- Purpose: hold a gripper's base plate on the front of a robot's forearm.
- Datum: the forearm's upright front face, on the centre line, at the level of its fixing holes.
- The front face is 25 mm wide. It has four holes for M3, on a 14 mm circle round an 8 mm hole. The two that fix this part lie level, 7 mm either side of the centre line.
- The gripper's plate is flat and 2 mm thick, and starts 5.5 mm ahead of the face, where it is 23 mm wide. Its top is 10.5 mm above the datum. Two M3 holes lie 10 mm ahead of the face, 7 mm either side of centre.
- The gripper comes off for service, so its screws must stay reachable.
- Worst load: 6.4 N up or down at the fingertips, 113 mm ahead of the face.
- Yearly need: 1,000.

At the front face the load makes 6.4 N x 113 mm = 720 N mm, small enough for a bent piece of 2 mm 5052. The laser cuts it and one bend forms it.

The 14.5 mm leg lies on top of the gripper's plate, and the 22 mm flange hangs down the forearm's face. From the leg's inner face to the flange's holes is 10.5 mm, which sets the plate's height. The bend's inside radius ends 4 mm from the face and the plate starts at 5.5 mm, so the plate lies flat without touching the curve.

The part is 23 mm wide, the same as the plate's back edge. Across the flange's holes 16.2 mm remains, and 720 / (16.2 x 2² / 6) = 67 MPa, well under yield. All four holes are 3.4 mm. Corners have a 3 mm radius, and the finish is tumbled and clear anodised.

The model, in CadQuery:

```python
"""Claw foot, drawn upside down: z runs down from the leg's top face, y forward from the forearm's face. The brief's datum is at z = 12.5."""

import cadquery as cq

SHEET = 2
BEND_R = 2
M3_CLEAR = 3.4
HORN_PCD = 14  # between the two holes of each pair
CORNER_R = 3
FOOT_X, FOOT_LEG, FOOT_FLANGE, FOOT_WIDE = -33, 14.5, 22, 23
FOOT_SCREW_X, FOOT_HOLES = -23, 12.5

outside = [(0, FOOT_FLANGE), (0, 0), (FOOT_LEG, 0)]
inside = [(SHEET, FOOT_FLANGE), (SHEET, SHEET), (FOOT_LEG, SHEET)]

foot = (
    cq.Workplane("YZ")
    .polyline(outside + inside[::-1])
    .close()
    .extrude(FOOT_WIDE / 2, both=True)
    .edges(cq.selectors.NearestToPointSelector((0, 0, 0)))
    .fillet(BEND_R + SHEET)
    .edges(cq.selectors.NearestToPointSelector((0, SHEET, SHEET)))
    .fillet(BEND_R)
    .edges("|Y and >Z")
    .fillet(CORNER_R)
    .edges("|Z and >Y")
    .fillet(CORNER_R)
)

leg_holes = (
    cq.Workplane("XY")
    .center(0, FOOT_SCREW_X - FOOT_X)
    .rarray(HORN_PCD, 1, 2, 1)
    .circle(M3_CLEAR / 2)
    .extrude(SHEET)
)
flange_holes = (
    cq.Workplane("XZ")
    .center(0, FOOT_HOLES)
    .rarray(HORN_PCD, 1, 2, 1)
    .circle(M3_CLEAR / 2)
    .extrude(-SHEET)
)

result = foot.cut(leg_holes).cut(flange_holes)
```
